Inside a wafer sorter, a perforated deck of about 5 kg needs one beam along its length, carried by the frame's two steel end rails. Taking the machine's middle as zero, the rails reach from 748 to 788 mm on either side, end panels close the frame at ±788 mm, and the deck's underside lies 40 mm above the rails' tops; the deck's M4 screws come down on the beam's middle line at −705, −445, −185, 75, 335 and 595 mm. A robot's cable arm travels along the machine just below the level of the rails' tops and must pass under the beam, which also has to bear 250 N from a person leaning on it in the cleanroom; 40 are built a year.

The cable arm rules out a beam butted between the end rails, since it would hang in the arm's path. I lay the beam on top of them instead. A 40 mm high tube then fills exactly the space between the rails and the deck.

It is 40 × 40 × 3 mm S235, sawn to 1,556 mm. Each end rests on 30 mm of the 40 mm wide rail, which leaves 10 mm of rail in front of the end for a weld and keeps the tube off the end panel.

With 250 N at mid-span, the moment is 250 N × 1,496 mm / 4 = 94 N m. On 4.8 cm³ that is about 19 MPa, and the beam sags about 0.9 mm.

Six M4 holes are tapped in the top wall, where 3 mm of steel gives four turns. They are drilled after welding, and the beam is powder coated with the frame.

The part in CadQuery (millimetres):

```python
"""Front deck beam."""

import cadquery as cq

TUBE, TUBE_WALL, TUBE_CORNER = 40, 3, 4.5
END = 788  # the frame's end faces
LONG_Y = (-END + TUBE, END - TUBE)
DECK_BEAM_Z = (727, 767)
DECK_BEAM_AT = -253
SCREW = 4


def mid(span):
    return (span[0] + span[1]) / 2


def size(span):
    return span[1] - span[0]


def grown(span, by):
    return span[0] - by, span[1] + by


def row(middle, pitch, count):
    return [middle + pitch * (k - (count - 1) / 2) for k in range(count)]


ys = grown(LONG_Y, 30)
centre = (DECK_BEAM_AT, mid(ys), mid(DECK_BEAM_Z))
bore = TUBE - 2 * TUBE_WALL

inside = (
    cq.Workplane("XY", origin=centre)
    .box(bore, size(ys), bore)
    .edges("|Y")
    .fillet(TUBE_CORNER - TUBE_WALL)
)
beam = (
    cq.Workplane("XY", origin=centre)
    .box(TUBE, size(ys), TUBE)
    .edges("|Y")
    .fillet(TUBE_CORNER)
    .cut(inside)
)

# Tapped holes through the top wall
result = (
    beam.copyWorkplane(cq.Workplane("XY", origin=(DECK_BEAM_AT, 0, DECK_BEAM_Z[1])))
    .pushPoints([(0, y) for y in row(-55, 260, 6)])
    .hole(SCREW, 2 * TUBE_WALL)
)
```
